We need the conductor that joins two cell groups in series: two 18650 cells by their plus ends to two by their minus ends. It carries 18 A for minutes. If a short occurs ahead of the main fuse, about 450 A flows, and this part must break it.

Origin: the middle of the four cells, on their axes, in the plane of their end faces.

- Cells at 10.1 and 30.3 mm to either side. The plus ends have a flat terminal 8 mm across in their middle and vent through the recess round it, 13 mm across, which must stay largely open. Insulating rings round it stand 0.15 mm proud.
- The plastic holder leaves a channel 13 mm high and, 20.2 mm to the left as seen from outside, a gap 6 mm wide up to its top, 11 mm above the axes.
- A thin voltage-sensing wire arrives above that gap, 7 mm inboard.

An insulating film lies 1.35 mm outside the cell ends. Neighbouring strips start 46.5 mm from the middle. Each module takes four: 80,000 a year.

Copper carries the current with little loss, and 0.4 mm sheet can be stamped and laser welded. Nickel plating helps it take up the laser's light.

The strip is 6 mm wide, 2.4 mm², so 18 A makes 7.5 A/mm². Round the terminal the vent is a ring of 82 mm², and the strip leaves about 50 mm² of it open for gas, or 61%. A strip 8 mm wide would carry the current at 5.6 A/mm², but leave only about 36 mm² open, or 43%. That is too little for a vent that must stay largely open.

Between the two groups it narrows to 1.5 mm over a length of 8 mm. This neck of 0.6 mm² is the fuse. At 450 A it sees 750 A/mm² and should melt in some 0.2 s, still to be tested; the full width would last (2.4 / 0.6)² = 16 times as long. In normal use the neck has 0.23 milliohm and gives off only 18² x 0.00023 = 0.07 W.

A dimple 4 mm across reaches 0.4 mm down to each cell, so the rest of the strip clears the insulating rings.

A 5 mm tab rises through the holder's gap and folds inward over its top. The sensing wire hooks into a 1.2 mm hole there before it is soldered.

CAD program (build123d, mm):

```python
"""Link strip. The neck between its two groups is a fuse link, for shorts ahead of the main fuse.

x points out of the cells, y along their row, z up. x = 0 is the strip's inner face, 0.4 mm outside the cells' end faces.
"""

from build123d import *

SHEET, BEND_R = 1, 1
CELL_PITCH = 20.2
HOLDER_HALF = 11
BUS_T, BUS_R, BUS_W, WELD_D, FUSE_LINK = 0.4, 0.4, 6, 4, (8, 1.5)
LINK_STRIP = (4, -CELL_PITCH, 5)
TAB_Z, TAB_L, TAB_HOLE, TAB_HOLE_IN = HOLDER_HALF + 1.5, 9.5, 1.2, 2
BUS = [(BUS_T / 2, 0), (BUS_T / 2, TAB_Z), (-TAB_L, TAB_Z)]


def bent(line, thickness=SHEET, radius=BEND_R):
    """The section of a sheet that is bent along its middle line."""
    with BuildSketch() as section:
        with BuildLine():
            FilletPolyline(*line, radius=radius + thickness / 2)
        trace(line_width=thickness)
    return section.sketch


def at_y(y):
    """An (x, z) sketch plane at this y that faces -y."""
    return Plane.XZ.offset(-y)


def bus_strip(cells, tab_y, tab_w):
    """Narrower than the cells' vents, and welded to each in a dimple; the sense wire hooks into the tab's hole."""
    with BuildPart() as strip:
        with BuildSketch(Plane.YZ):
            RectangleRounded((cells - 1) * CELL_PITCH + BUS_W, BUS_W, 2)
        extrude(amount=BUS_T)
        with BuildSketch(at_y(tab_y)):
            add(bent(BUS, BUS_T, BUS_R))
        extrude(amount=tab_w / 2, both=True)
        with Locations((TAB_HOLE_IN - TAB_L, tab_y, TAB_Z)):
            Cylinder(TAB_HOLE / 2, BUS_T, mode=Mode.SUBTRACT)
        for x, mode in ((-BUS_T / 2, Mode.ADD), (BUS_T / 2, Mode.SUBTRACT)):
            with Locations(Plane.YZ.offset(x)), GridLocations(CELL_PITCH, 0, cells, 1):
                Cone(WELD_D / 2, WELD_D / 2 + BUS_T, BUS_T, mode=mode)
    return strip.part


with BuildPart() as strip:
    add(bus_strip(*LINK_STRIP))
    with BuildSketch(Plane.YZ), GridLocations(0, BUS_W + FUSE_LINK[1], 1, 2):
        RectangleRounded(FUSE_LINK[0], BUS_W, 1)
    extrude(amount=BUS_T, mode=Mode.SUBTRACT)

result = strip.part
```
